In a robot vacuum the blower sits above a roller unit that floats up and down. One part has to hold the first and limit the second. Origin on the floor under the robot's centre, x to its left, y rearward, z up, mm.

- Three chassis posts, tops at z 42, take 2.9 screws: (-31, 28), (52, 61), (62, 22).
- Blower: 125 g, radius 33 at (32, 33), underside z 47. Its motor, radius 15, hangs to z 44.3. A foam ring round the motor, 52 outside, 32 inside and 4 thick, is glued to this part, and the blower presses it to 3. Two ears with 2.9 screws have their undersides at z 52: (69.5, 27), (-5.5, 39).
- The roller unit's duct is 50 wide about x 0, its top at z 39 when level. It pivots on 4.5 trunnions at y 57, z 29, and must stop at 5° up.
- The trunnions lie in saddles at x ±27.4, open at their tops, z 31.3. They mustn't jump out.
- The roller unit, about 0.2 kg, knocks against the stop at sills.
- 30,000 a year.

Everything this part touches is reached from above, so it can be a bridge laid over the duct and screwed to the three posts. It is a 2 mm plate, z 42 to 44, which just passes under the blower's motor.

The plate's front edge is the stop. At 5° the duct's top reaches z 42 at y 23, so the plate ends there across the duct; further forward it would stop the unit too soon. Beside the duct, from x 27, it runs on to y 15 to take in the front post and the blower's ear. A rib 1.6 mm thick and 2.6 mm high stiffens part of the stop's edge and stays 0.4 mm below the blower. It ends at x 5, short of the foam ring.

The ring reaches forward to y 7, past the plate's edge at y 15 and y 23, so about a quarter of it has nothing under it and isn't pressed. The blower's underside at z 47 holds that part's own underside down at z 43, where the duct's top, at up to z 43.3 when 5° up, can rub on it. The ring must be cut off along the plate's edge. What is left still bears on both sides of the line through the blower's ears.

Two feet reach down to z 31.3 and close the saddles, so the trunnions need no caps or screws. Two bosses, 8 mm high, carry the blower's ears.

I choose PC-ABS over plain ABS because the stop is knocked at every sill. It moulds without slides.

CAD program (CadQuery, mm):

```python
"""Blower seat. Bridges the roller's duct, shuts its trunnions in, stops it above and carries the blower."""

import math
import cadquery as cq

DRAFT = 0.6
PILOT, CLEAR, BOSS = 2.3, 3.2, 6.0  # for 2.9 thread-forming screws
FLOAT_Y = 57
FLOAT_Z = 29
FLOAT_ANGLE = 5
DUCT_HALF = 25
DUCT_TOP = 39
BLOWER_LOW = 47
BLOWER_EARS, SEAT_POSTS, SEAT_Z = [(69.5, 27), (-5.5, 39)], [(-31, 28), (52, 61), (62, 22)], 42


def tan(degrees):
    return math.tan(math.radians(degrees))


def tapered(d, start, end):
    """A slender core pin along Z, d across at the start, that narrows by the draft angle."""
    foot, tip = (d / 2, start), (d / 2 - abs(end - start) * tan(DRAFT), end)
    return (
        cq.Workplane("XZ")
        .moveTo(*foot)
        .bezier([tip], includeCurrent=True)
        .lineTo(0, end)
        .lineTo(0, start)
        .close()
        .revolve(360, (0, 0, 0), (0, 1, 0))
    )


a = math.radians(FLOAT_ANGLE)
front = FLOAT_Y - (SEAT_Z - FLOAT_Z - (DUCT_TOP - FLOAT_Z) * math.cos(a)) / math.sin(a) * math.cos(a) + (DUCT_TOP - FLOAT_Z) * math.sin(a)

# x, y and radius of each corner
corners = [(-35, front, 3), (27, front, 1.5), (27, 15, 1), (74, 15, 4), (74, 66, 4), (-35, 66, 4)]
bridge = cq.Workplane("XY", origin=(0, 0, SEAT_Z)).polyline([c[:2] for c in corners]).close().extrude(2)
for x, y, r in corners:
    bridge = bridge.edges("|Z").edges(cq.selectors.NearestToPointSelector((x, y, SEAT_Z + 1))).fillet(r)

stiffener = (  # stiffens the stop
    cq.Workplane("XY", origin=(0, 0, SEAT_Z + 2))
    .center(-11, front + 1)
    .rect(32, 1.6)
    .extrude(BLOWER_LOW - 0.4 - (SEAT_Z + 2), taper=DRAFT)
)
stops = (
    cq.Workplane("XY", origin=(0, 0, SEAT_Z))
    .pushPoints([(DUCT_HALF + 2.4, FLOAT_Y), (-DUCT_HALF - 2.4, FLOAT_Y)])
    .rect(3.4, 9)
    .extrude(FLOAT_Z + 2.3 - SEAT_Z, taper=DRAFT)
)
bridge = bridge.union(stiffener).union(stops)

height = BLOWER_LOW + 5 - (SEAT_Z + 2)
radius = (BOSS + 0.2) / 2
post = cq.Workplane(obj=cq.Solid.makeCone(radius, radius - height * tan(DRAFT), height, cq.Vector(0, 0, SEAT_Z + 2)))
pin = tapered(PILOT, BLOWER_LOW + 5, SEAT_Z + 2)
for x, y in BLOWER_EARS:
    bridge = bridge.union(post.translate((x, y, 0))).cut(pin.translate((x, y, 0)))

screws = cq.Workplane("XY", origin=(0, 0, SEAT_Z)).pushPoints(SEAT_POSTS).circle(CLEAR / 2).extrude(2)
bridge = bridge.cut(screws)

result = bridge
```
